Rain and dust must be kept from creeping under the edge of a drone's nose cover, one piece for each side. The cover stands 4 mm above a flat floor on 8 mm round standoffs, which are part of the cover. In mm (sideways, forward) from the craft's centre, its edge runs through (172,288), (172,301), (170,308), (138,378), (125,391) and (106,398), then straight across to a closing plate whose side is at 41 sideways. The standoffs are at (163,303) and (104,390). The cover comes off for service, so the seal has to recover each time. Two sides to a cover make 100 pieces for a year's fifty aircraft.

The gap is fixed at 4 mm by the standoffs, so the seal only needs to be thicker and soft. I take 6 mm closed-cell foam, which is squeezed by a third and does not soak up water.

The strip follows the cover's edge on the outside. It is about 16 mm wide along the flank and 14 mm deep across the front, wide enough to surround the standoffs. Holes of 8.4 mm let these through to the floor. With 0.2 mm of play all round they don't grip, so the strip is laid on the floor before the cover is lowered, and the standoffs keep it from sliding once they are in.

It starts at 288 mm forward and ends at 40.5 mm sideways, so that the foam presses against the closing plate by 0.5 mm. If it stopped 1 mm from the plate, it would leave an opening 1 mm wide and 4 mm high there, where rain and dust get in. The play in the holes can take 0.2 mm of the press, which leaves 0.3 mm. Flat foam has no handed face, so the same laser-cut piece turned over seals the other side.

The model, in CadQuery:

```python
"""Front gasket."""

import cadquery as cq

BODY_X, FRAME_END = 172, 286
GASKET_T = 6
GASKET_W = 14
STANDOFF_D = 8
SKIRT_Y = FRAME_END + 2
NOSE_ROWS = [(180, 172, 64, 82, 101, 58, 39, 136), (294, 172, 66, 82, 101, 58, 39, 136), (301, 172, 65, 82, 100, 58, 39, 135),
             (308, 170, 64, 81, 98, 58, 39, 132), (378, 138, 47, 74, 62, 57, 41, 92), (391, 125, 44, 72, 55, 57, 41, 84), (398, 106, 42, 70, 51, 57, 41, 80)]
GLAND_W = 82
CANOPY_SCREWS = {"nose": [(163, 303), (104, 390)], "tail": [(164, 303), (112, 376)]}


def both_sides(half):
    """An outline from its half at +x."""
    return [*half, *((-x, y) for x, y in reversed(half))]


NOSE_PLAN = [(half, y) for y, half, *_ in NOSE_ROWS[2:]]


def plate(outline, thickness):
    """A laser-cut plate on z = 0."""
    return cq.Workplane("XY").polyline(outline).close().extrude(thickness)


def gasket(outer, inner, end):
    """The strip under one side of a canopy's skirt."""
    # the foam's end presses on the closing plate
    side = cq.Workplane("XY", origin=(GLAND_W / 2 - 0.5, SKIRT_Y, 0)).box(BODY_X, BODY_X, GASKET_T, centered=False)
    return (
        plate(outer, GASKET_T)
        .cut(plate(inner, GASKET_T))
        .intersect(side)
        .faces(">Z")
        .workplane(origin=(0, 0, 0))
        .pushPoints(CANOPY_SCREWS[end])
        .hole(STANDOFF_D + 0.4)
    )


plan = [(BODY_X, FRAME_END), *NOSE_PLAN]
inner = [(x - GASKET_W - 2, min(y - 4, NOSE_ROWS[-1][0] - GASKET_W)) for x, y in (plan[0], plan[2], plan[3], plan[4])]

result = gasket(both_sides(plan), both_sides(inner), "nose")
```
